Toothed belt wheels in a printer gantry have plain ends, and a shaft that leans slightly lets the belt walk off. A part at each end must keep it on. Four wheels per gantry, two ends each: 4,000 a year.

Datum: the end face of the teeth, on the shaft's axis, in mm.
- Shaft: hardened, 5 h6, turning with the wheel.
- Wheel: 12.22 across the teeth, 10.4 long. Belt: 9 wide; its back runs at radius 6.74.
- At 2.3 from the datum stands either a bearing, whose inner ring is 7.6 across and may alone be touched, or a tube 6.5 across. The part keeps the wheel at this distance.
- Room: a wall 8 from the axis; another wheel's rim 1.8 from the datum, beyond radius 6.4.
- Side push of the belt: a few newtons, 50 N at the very worst.
- The belt's edge must not be cut. Air to 60 °C.

The rim has to stand above the belt's back at 6.74 and below the wall at 8. Radius 7 gives 0.26 over the back and 1 mm to the wall. It is 0.8 thick, which leaves 1 mm to the next wheel.

The belt's side of the rim falls away by 0.2 from the tooth tips outward, about 13 degrees, so an edge that arrives off centre is led in and not shaved. With a sharp outer corner that would hold up to (10.4 − 9) / 2 + 0.2 = 0.9 off centre, and beyond that the corner could cut the belt. So the corner is rounded by 0.2. The slope still runs out to radius 6.84, 0.1 over the belt's back, and an edge up to 0.7 + 0.36 = 1.06 off centre meets the slope or the round. Farther off, the belt would ride up on the rim.

Behind the rim a hub, 7 across and 1.5 long, makes up the 2.3 and touches only the inner ring or the tube. A separate spacer would be one more loose piece.

At 50 N the rim bends with about 50 × 2.9 / (10 × 0.8² / 6) = 136 MPa, taking 10 mm of its width to share the load. 6061-T6 bears that.

The bore is 4.97, a press on the shaft. The part is turned and reamed from bar; the belt's side is faced in a second set-up.

CAD program (build123d, mm):

```python
"""Idler flange. Pressed on the shaft at each end of a toothed idler, with z = 0 against the teeth. Its flared rim leads the belt in, and its hub bears on the tube or on a bearing's inner ring"""

import math
from build123d import *

BEAM = 20  # T-slot profile 20 x 20, slot 6
BEARING_WIDE = 4
PITCH = 2
TEETH = 20
LEVEL = 6.5
BELT_LAND = 0.254
PITCH_R = TEETH * PITCH / (2 * math.pi)
WHEEL = 2 * (PITCH_R - BELT_LAND)
PRESS_BORE = 4.97  # on a 5 h6 shaft, which is a push fit in its bearings
PLATE = 9
PLATE_THIN = 5
PAD = PLATE - PLATE_THIN
ROOM = BEAM + 2 * PAD  # between an upper and a lower plate
LEAD_IN = 0.3
EDGE = 0.2
SPACER = 7
STACK = 3 * BEARING_WIDE
SPACER_THICK = ROOM / 2 - LEVEL - STACK / 2
IDLER_FLANGE, IDLER_FLANGE_THICK, IDLER_FLARE = 14, 0.8, 0.2  # a toothed idler's low rims, just over the belt's back


def rounded(corners):
    """A face from corners (x, y), or (x, y, radius) where they are round."""
    with BuildSketch(mode=Mode.PRIVATE) as sketch:
        with BuildLine():
            Polyline(*[c[:2] for c in corners], close=True)
        make_face()
        for x, y, radius in (c for c in corners if len(c) > 2):
            fillet(sketch.vertices().sort_by_distance((x, y, 0))[0], radius)
    face = sketch.face()
    return face if face.normal_at().Z > 0 else -face


def turned(profile):
    """A solid of revolution about z from (radius, height) corners."""
    with BuildPart(mode=Mode.PRIVATE) as part:
        with BuildSketch(Plane.XZ):
            add(rounded(profile))
        revolve(axis=Axis.Z)
    return part.part


bore, hub, rim, back = PRESS_BORE / 2, SPACER / 2, IDLER_FLANGE / 2, IDLER_FLANGE_THICK
end = back + SPACER_THICK
with BuildPart() as flange:
    add(turned([(bore, 0), (WHEEL / 2, 0), (rim, IDLER_FLARE, EDGE), (rim, back - EDGE), (rim - EDGE, back), (hub, back), (hub, end - EDGE), (hub - EDGE, end), (bore, end)]))
    chamfer(flange.edges().filter_by(GeomType.CIRCLE).filter_by(lambda e: abs(e.radius - bore) < 0.01), LEAD_IN)

result = flange.part
```
